When our stacker backs into a pallet, the pallet pushes a hinged flap towards two switches. Something solid has to stop the flap before it crushes them.

The flap hangs in front of a vertical steel plate. Its hinge line is 6 mm in front of the plate, and its back face runs 3 mm in front of that line. The flap ends about 347 mm below the hinge. It must stop when it leans 5.7° from vertical, lower edge outward. The switches stand 29 mm out from the plate, 226 to 260 mm below the hinge.

The pallet touches near the lower edge. The truck can push with 2.5 kN, and one stop may have to take it all. There is free plate down to 420 mm below the hinge and up to 129 mm either side of the middle. Two per truck, 600 a year.

The push arrives at the flap's lower edge, so the stop belongs right behind it; any higher and the thin flap would bend over it. I centre it 338 mm below the hinge, 110 mm to each side of the middle.

A piece of 20 mm square bar in S235 is enough: 2.5 kN on 400 mm² is about 6 MPa. It is sawn to length and welded to the plate by its square end. The other end is sawn at 5.7°, so that the stopped flap lies flat on it and not on an edge.

The length follows from the flap's position: 6 + 3 mm at the hinge, plus the slope over the drop. That gives 41.8 mm along the upper side and 43.7 along the lower. In this position the flap is still 2.6 mm from the switches at their upper edge, where it comes closest.

The part in OpenSCAD (millimetres):

```openscad
// Flap stop. Its slanted end takes the flap, and so the pallet's push, 2.6 short of the switches.
//
// x = 0 is the plate's face, and the flap lies toward -x; z = 0 is 450 below the hinge line; y = 0 is the stop's own middle.

$fn = 96;

FLAP_AT = [-6, 450];
FLAP_LEAN = 10;
FLAP_SWING = 4.3;
HINGE_T = 3;
FLAP_STOP_Z = 112;
FLAP_STOP_W = 20;

// The x of the flap's back at this height.
function flap_back(z, swing = 0) =
    let (a = FLAP_LEAN - swing)
    FLAP_AT[0] - (FLAP_AT[1] - z) * tan(a) - HINGE_T / cos(a);

low = FLAP_STOP_Z - FLAP_STOP_W / 2;
high = FLAP_STOP_Z + FLAP_STOP_W / 2;

module stop() {
    rotate([90, 0, 0])
        linear_extrude(height = FLAP_STOP_W, center = true)
            polygon([
                [0, low],
                [0, high],
                [flap_back(high, FLAP_SWING), high],
                [flap_back(low, FLAP_SWING), low]
            ]);
}

stop();
```
